Between a robot's knee barrel and its thigh cover there is a gap on the left side where fingers and cables could get in. Close it. The cover belongs to the thigh and carries nothing but knocks.

Datum: the knee axis at the leg's middle; −x front, −y left, z up the thigh. The barrel is 132 mm across and fixed to the thigh. The thigh cover begins at z = 80.25. Its outline there is a rounded rectangle, x from −58 to 38, with its side at y = −69. A matching right-hand cover meets yours at y = 0. The shank's side swings past at y = −72.

The thigh's side face is at y = −56. It offers one M3 thread at x = −16, z = 72, and a 4 mm hole, 5 mm deep, at x = −34, z = 68.

Dry hall, painted finish, 100 a year.

Only one screw is on offer, so the cover could turn on it. A printed peg of 3.8 mm, 4 mm long, goes into the thigh's second hole and prevents that.

The shape is a short curved skirt that continues the thigh cover's outline, with a 0.5 mm seam above and another against the right-hand cover. A round cut of 133 mm fits it over the barrel with 0.5 mm to spare. Directly above the axis only about 13 mm of height is left; in front it runs down beside the barrel to z = 38. Its side stays at y = −69, 3 mm inside the swinging shank.

A wall of 2.2 mm is enough for knocks. A boss reaches in to the thigh's face and leaves 3 mm of plastic under the screw's head, which is sunk out of the shank's way.

At 100 a year a mould for this double-curved shape would not pay. It is sintered from PA12 powder and painted.

The part in FreeCAD (millimetres):

```python
"""Left knee cover."""

import math
import FreeCAD as App
import Part
from FreeCAD import Vector

SEAM = 0.5
WALL = 2.2  # of the shells
SEAT = 3  # plastic under a shell screw's head
CLEAR = {3: 3.4, 4: 4.5, 5: 5.5, 6: 6.6, 8: 9}
Y = Vector(0, 1, 0)
M32_OD = 124
BARREL_WALL = 4
THIGH_SIDE = 56
THIGH_ROWS = [(38, -62, 52, -69, 69, 5), (75, -58, 38, -69, 69, 4), (115, -57, 34, -72, 72, 3.6), (160, -60, 40, -83, 83, 3.8), (205, -64, 50, -94, 94, 4.8),
              (255, -68, 62, -94, 94, 5), (300, -69, 69, -94, 94, 5), (330, -62, 62, -93, 93, 5), (350, -48, 48, -90, 90, 5), (363, -29, 29, -80, 80, 5), (369, -12, 12, -66, 66, 5)]
KNEE_COVER_Z = 80


def polar(radius, angle):
    return radius * math.cos(math.radians(angle)), radius * math.sin(math.radians(angle))


def rod(at, along, d, length):
    return Part.makeCylinder(d / 2, length, at, along)


def section(z, x0, x1, y0, y1, n):
    """A closed outline at height z. n: 2 an ellipse, 3 full, 6 nearly square."""
    def point(angle):
        c, s = polar(1, angle)
        return Vector((x0 + x1 + (x1 - x0) * math.copysign(abs(c) ** (2 / n), c)) / 2, (y0 + y1 + (y1 - y0) * math.copysign(abs(s) ** (2 / n), s)) / 2, z)

    fine = [point(k / 4) for k in range(1441)]
    run = [0.0]
    for a, b in zip(fine, fine[1:]):
        run.append(run[-1] + (b - a).Length)
    points, i = [], 0
    for k in range(28):
        s = run[-1] * (k + 0.5) / 28
        while run[i + 1] <= s:
            i += 1
        points.append(fine[i] + (fine[i + 1] - fine[i]) * ((s - run[i]) / (run[i + 1] - run[i])))
    curve = Part.BSplineCurve()
    curve.interpolate(Points=points[3:] + points[:3], PeriodicFlag=True, Parameters=[float(k) for k in range(29)])
    return Part.Wire([curve.toShape()])


def even(rows):
    """Rows at even steps, on curves that pass through the given ones and never overshoot them."""
    steps = [math.hypot(b[0] - a[0], max(abs(v - u) for u, v in zip(a[1:5], b[1:5]))) for a, b in zip(rows, rows[1:])]
    rates = [[(v - u) / h for u, v in zip(a, b)] for a, b, h in zip(rows, rows[1:], steps)]
    slopes = [rates[0], *([2 * p * q / (p + q) if p * q > 0 else 0 for p, q in zip(a, b)] for a, b in zip(rates, rates[1:])), rates[-1]]
    out, count = [], min(max(round(sum(steps) / 14), 7), 32)
    for i in range(count):
        s, k = i * sum(steps) / (count - 1), 0
        while k < len(steps) - 1 and s > steps[k]:
            s, k = s - steps[k], k + 1
        t, h = s / steps[k], steps[k]
        out.append([(1 + 2 * t) * (1 - t) ** 2 * a + t * (1 - t) ** 2 * h * p + t * t * (3 - 2 * t) * b + t * t * (t - 1) * h * q for a, b, p, q in zip(rows[k], rows[k + 1], slopes[k], slopes[k + 1])])
    return out


def skin(rows, wall=0.0):
    """A smooth solid along z through the rows. With a wall: the room inside it, which runs out of its open ends."""
    rows = even(rows)
    if wall:
        near = [(rows[max(k - 1, 0)], rows[min(k + 1, len(rows) - 1)]) for k in range(len(rows))]
        rows = [[r[0], *(r[i] + wall * min(math.hypot(1, (b[i] - a[i]) / (b[0] - a[0])), 3.5) * (1 if i % 2 else -1) for i in range(1, 5)), r[5]] for r, (a, b) in zip(rows, near)]
        rows[0][0] -= 0.3
        rows[-1][0] += 0.3
    return Part.makeLoft([section(*r) for r in rows], True, False, False, 8)


out = -Y
post = Vector(-16, -THIGH_SIDE, 72)
peg = Vector(-34, -THIGH_SIDE, 68)  # keeps the cover from turning on its screw
peg_d, peg_depth = 4, 5

# All that lies on the cover's side of its seams
keep = Part.makeBox(2000, 1000 - SEAM / 2, 1000 + KNEE_COVER_Z - SEAM / 2, Vector(-1000, -1000, -1000))
opening = rod(Vector(0, -100, 0), Y, 2 * (M32_OD / 2 + BARREL_WALL) + 1, 200)

# The room leaves a counterbored boss down to the post, and one for the peg
room = skin(THIGH_ROWS, WALL).cut([rod(post, out, 9.4, 200), rod(peg, out, 6, 40)])

cover = skin(THIGH_ROWS).common(keep).cut(room).cut(opening)
cover = cover.cut(rod(post - out, out, CLEAR[3], SEAT + 2))
cover = cover.cut(rod(post + out * SEAT, out, 6.2, 200))
cover = cover.fuse(rod(peg, Y, peg_d - 0.2, peg_depth - 1)).removeSplitter()

result = cover
Part.show(result)
```
